This rail closes the right end of a machine table's top frame. Two are needed a year, for a dry hall.

Datum: its front end, centre line and top face.
- It fills the 460 mm between the front and rear rails. All rails are 75 mm square with flush tops.
- On its left side two more rails butt against it, centred 72.5 and 387.5 mm from the front end. They make one rigid frame with it.
- The first of these brings down up to 500 N.
- A sheet deck lies on top, held by an M6 screw at 330 mm, 17.5 mm to the right.
- A guard post stands on top, 23.5 mm to the left. Its bracket takes an M6 screw at 411 mm on the same line.
- The screws can be reached only from above.

The rail has to match its neighbours' 75 mm section, so I saw it from square steel tube, 460 mm long, and weld it in. Strength does not set the wall: 500 N at the first joint gives about 30 N m, under 1 MPa in a tube with a 6 mm wall. The screws do. They go in from above with no access for nuts, and a 6 mm wall gives an M6 screw six threads, so both holes are tapped straight into the tube. The outer one lies 23.5 mm off centre, still on the flat, which ends at 28.5 mm with the tube's 9 mm corners.

Welding closes both ends. A 4 mm hole in the underside lets the hot air out, where no dirt falls in. The two threaded holes are made after welding, so that shrinkage does not move them, and the rail is painted with the frame.

The model, in FreeCAD:

```python
"""Right top rail.

x runs along the rail to the rear, y to the left, z up. The origin is the middle of the tube:
230 mm behind the brief's front end, and 37.5 mm below its top face.
"""

import FreeCAD as App
import Part
from FreeCAD import Vector

BASE_W = 1700
BASE_D = 610
TUBE, TUBE_WALL, TUBE_R = 75, 6, 9
VENT = 4
SIDE_L = BASE_D - 2 * TUBE
LEG_X = BASE_W / 2 - TUBE / 2
FRONT_Y = TUBE / 2
DECK_SCREWS = {-1: [(-830, FRONT_Y), (-578, FRONT_Y), (-830, 405)], 1: [(830, FRONT_Y), (653, FRONT_Y), (830, 405)]}
PROFILE = 30
GUARD_REAR = 455
OUTER_X = 789
GUSSET_HOLE = 16
UP = Vector(0, 0, 1)
DOWN = Vector(0, 0, -1)


def hole(point, way, d, depth):
    """The cutter of a hole that enters at point, on a face that looks along way."""
    return Part.makeCylinder(d / 2, depth, point, way * -1)


def rounded_bar(length, size, r):
    """A square bar along x, centred on the origin, with its long edges rounded."""
    bar = Part.makeBox(length, size, size, Vector(-length / 2, -size / 2, -size / 2))
    return bar.makeFillet(r, [e for e in bar.Edges if abs(e.CenterOfMass.x) < 0.01])


def tube(length, top=(), under=(), size=TUBE, wall=TUBE_WALL, r=TUBE_R):
    """top, under: (x, y, diameter) of the holes in that wall."""
    part = rounded_bar(length, size, r).cut(rounded_bar(length, size - 2 * wall, r - wall))
    for x, y, d in top:
        part = part.cut(hole(Vector(x, y, size / 2), UP, d, wall + 1))
    for x, y, d in under:
        part = part.cut(hole(Vector(x, y, -size / 2), DOWN, d, wall + 1))
    return part


side = 1

points = [DECK_SCREWS[side][2], (side * OUTER_X, GUARD_REAR + PROFILE / 2 + GUSSET_HOLE)]

result = tube(SIDE_L, top=[(y - BASE_D / 2, side * LEG_X - x, 6) for x, y in points], under=[(0, 0, VENT)])
Part.show(result)
```
